Joins a servo motor to the strain wave reducer above it in a robot's base, and keeps the reducer's grease in.
- Datum: the motor's mounting face, z up, on the common axis.
- Motor: pilot 50 mm, 3 high; four M4 screws from below on a 70 mm circle, at 45°. Its shaft has an oil seal.
- Reducer: brim 95 mm across, its face at z = 11, with a recess 66 wide and 2 deep.
- Twelve M3 screws on an 88 mm circle, the first at 15°, and a 3 mm pin at (−44, 0) pass from the reducer into the base.
- Base: bore 95 mm; a ledge at z = 0 from 80 mm outward.
- The wave generator, 49.5 mm across, must pass through with the motor.
- Motor and reducer must run true to each other. Peak torque 56 N m.
- 600 a year.

Running true is the hard demand, so both fits are turned in one chucking: the 50 mm bore for the motor and a 65.98 mm spigot, 1.5 high, for the brim's recess. Each has about 0.02 mm of play. The bore goes right through, which lets the wave generator pass.

I turn it from 6061-T6 bar. It is a plain disc, 11 mm thick, and aluminium leads the motor's heat into the base. The 56 N m makes only 56 / 0.044 / 12 = 106 N a screw.

The motor's own oil seal closes its shaft. Past that, grease has three ways out. A groove 2 wide and 1.2 deep, between spigot and screws, holds a 1.5 mm O-ring against the brim. A step 0.8 deep at the bore's mouth holds a 1 mm ring against the motor. Both cords are squeezed by a fifth. And the motor's threads are blind: 7.2 mm of thread, with 2 mm of metal left above the hole's full width and 1 mm above the drill's point.

CAD program (CadQuery, mm):

```python
"""Shoulder flange."""

import cadquery as cq

PITCH = {3: 0.5, 4: 0.7, 5: 0.8, 8: 1.25, 10: 1, 12: 1.75}  # coarse, but for M10
CLEAR = {3: 3.4, 4: 4.5, 5: 5.5, 8: 9}
LEAD_IN = 0.5  # chamfer of the disc's rim
PILOT_PLAY, CLOSE_PLAY = 0.04, 0.02  # come off the spigot; the close one centres a motor on its reducer

MOTOR_200 = dict(pilot=50, pcd=70, m=4)
SIZE_20 = dict(motor=MOTOR_200, flange=11, thread=7.2, od=95, pcd=88, recess=66, brim_seal=76)
RING_SCREWS = 12
RING_START = 15
BRIM_CORD = 1.5
FACE_CORD = 1
SQUEEZE = 0.2
BRIM_SEAL_Z = BRIM_CORD * (1 - SQUEEZE) / 2
GROOVE_WIDTH, PILOT_LEAD_IN = 1.36, 0.3  # of an O-ring's groove, in cords; chamfer of the motor's pilot, behind its O-ring, and of the spigot
FLANGE_SPIGOT, BRIM_GROOVE = 1.5, 2  # height of the flange's spigot in the brim's recess; width of the brim O-ring's groove in the flange
CLOCK_PIN = dict(slip=3.1)  # ISO 2338: clocks flange and brim on the base


def drill_depth(m, thread):
    return thread + 2.5 * PITCH[m]


def flange_mouth(motor):
    """From the motor's face inward: the O-ring's step and the start of the pilot."""
    pilot, step = motor["pilot"] / 2, FACE_CORD * (1 - SQUEEZE)
    groove = pilot + GROOVE_WIDTH * FACE_CORD
    return [(groove, 0), (groove, step), (pilot + PILOT_LEAD_IN, step), (pilot, step + PILOT_LEAD_IN)]


def flange_outside(size):
    """From the spigot's end to the motor's face."""
    r, spigot, high = (size["od"] - PILOT_PLAY) / 2, (size["recess"] - CLOSE_PLAY) / 2, size["flange"] + FLANGE_SPIGOT
    return [
        (spigot - PILOT_LEAD_IN, high),
        (spigot, high - PILOT_LEAD_IN),
        (spigot, size["flange"]),
        (r - LEAD_IN, size["flange"]),
        (r, size["flange"] - LEAD_IN),
        (r, LEAD_IN),
        (r - LEAD_IN, 0),
    ]


size = SIZE_20

motor, groove = size["motor"], size["brim_seal"] + BRIM_CORD
flange = (
    cq.Workplane("XZ")
    .polyline([*flange_mouth(motor), (motor["pilot"] / 2, size["flange"] + FLANGE_SPIGOT), *flange_outside(size)])
    .close()
    .revolve(360, (0, 0, 0), (0, 1, 0))
)

# the brim O-ring lies in here
brim_groove = (
    cq.Workplane("XY", origin=(0, 0, size["flange"]))
    .circle((groove + BRIM_GROOVE) / 2)
    .circle((groove - BRIM_GROOVE) / 2)
    .extrude(-2 * BRIM_SEAL_Z)
)

ring_holes = (
    cq.Workplane("XY")
    .polarArray(size["pcd"] / 2, RING_START, 360, RING_SCREWS)
    .circle(CLEAR[3] / 2)
    .extrude(size["flange"])
)
clock_pin = (
    cq.Workplane("XY")
    .center(-size["pcd"] / 2, 0)
    .circle(CLOCK_PIN["slip"] / 2)
    .extrude(size["flange"])
)

# Blind threads into the motor's face
motor_screws = cq.Workplane("XY").polarArray(motor["pcd"] / 2, 45, 360, 4)
threads = motor_screws.circle(motor["m"] / 2).extrude(size["thread"])
drills = (
    cq.Workplane("XY")
    .polarArray(motor["pcd"] / 2, 45, 360, 4)
    .circle((motor["m"] - PITCH[motor["m"]]) / 2)
    .extrude(drill_depth(motor["m"], size["thread"]))
)

result = flange.cut(brim_groove).cut(ring_holes).cut(clock_pin).cut(threads).cut(drills)
```
